A ring lamp has 120 small LEDs in two rows, and the user must see one even band of light. This is the cover over them. Heights are from the flat back of the ring's housing, radii from its centre.

- Housing: a trough open to the front, rim at 17 mm, walls from 117 to 118.7 mm and from 143.3 to 145 mm radius.
- Each wall has nine recesses in its inner face, 0.45 mm deep and 5° long, every 40° from the top. Their roofs lie at 15 mm.
- LED board: face at 15 mm, from 122 to 140 mm radius.
- The cover goes on from the front, without tools or screws, and stays on under a 9 N hand load.
- Warm LEDs behind it, hands in front; dry rooms.
- 50,000 a year.

Opal polycarbonate scatters the light, stands the warmth and is tough enough for snap fits, so one moulding does everything. In section it is half an ellipse, 28 mm wide and 10 mm high, which continues the housing's walls at 117 and 145 mm radius. The wall is 1.3 mm thick. Over the middle of the band its inside stands 10.7 mm above the board, room for the light of neighbouring LEDs to merge.

Eighteen tabs, nine on each edge, reach into the housing. Each is 4° long in a 5° recess. Its barb stands 0.4 mm out under the recess's roof, with 0.2 mm of play in height, and a slope below the barb leads it in. The tabs stay 2 mm clear of the board's edges. Side cores in the mould free the barbs. Whether the snaps hold 9 N is to be tested.

The part in FreeCAD (millimetres):

```python
"""Diffuser."""

import math

import FreeCAD as App
import Part
from FreeCAD import Vector

RING_R, BAND, SEAM_Z, DOME = 131, 28, 17, 10  # radius to the middle of the band, its width, height of the housing's rim, height of the dome above it
RING_SIDE = 1.7
DIFFUSER_T = 1.3
CATCHES, CATCH_ARC, CATCH_Z, BARB = 9, 4, 15, 0.4

ORIGIN, AXIS = Vector(0, 0, 0), Vector(0, 0, 1)


def catches(body, arc, *corners):
    """A section, given from the middle of the band, swept through arc at each catch on both edges of the ring."""
    tabs = []
    for side in (1, -1):
        points = [Vector(RING_R + side * px, 0, pz) for px, pz in corners]
        section = Part.Face(Part.makePolygon(points + points[:1]))
        tab = section.revolve(ORIGIN, AXIS, arc)
        for i in range(CATCHES):
            tabs.append(tab.rotated(ORIGIN, AXIS, 90 - arc / 2 + i * 360 / CATCHES))
    return body.multiFuse(tabs).removeSplitter()


def dome(half_width, height):
    """Half an ellipse standing on the seam, revolved into a ring."""
    center = Vector(RING_R, 0, SEAM_Z)
    right = center + Vector(half_width, 0, 0)
    left = center - Vector(half_width, 0, 0)
    ellipse = Part.Ellipse(right, center + Vector(0, 0, height), center)
    wire = Part.Wire([ellipse.toShape(0, math.pi), Part.makeLine(left, right)])
    return Part.Face(wire).revolve(ORIGIN, AXIS, 360)


x, z = BAND / 2 - RING_SIDE, CATCH_Z - 0.2
p = dome(BAND / 2, DOME).cut(dome(BAND / 2 - DIFFUSER_T, DOME - DIFFUSER_T))
p = catches(p, CATCH_ARC, (x - 1.3, z - 2.2), (x - 0.3, z - 2.2), (x + BARB, z - 0.4), (x + BARB, z), (x - 0.1, z),
            (x - 0.1, SEAM_Z), (x + 1, SEAM_Z), (x - 1.4, SEAM_Z + 5.6))  # barbed tabs with a lead-in

result = p
Part.show(result)
```
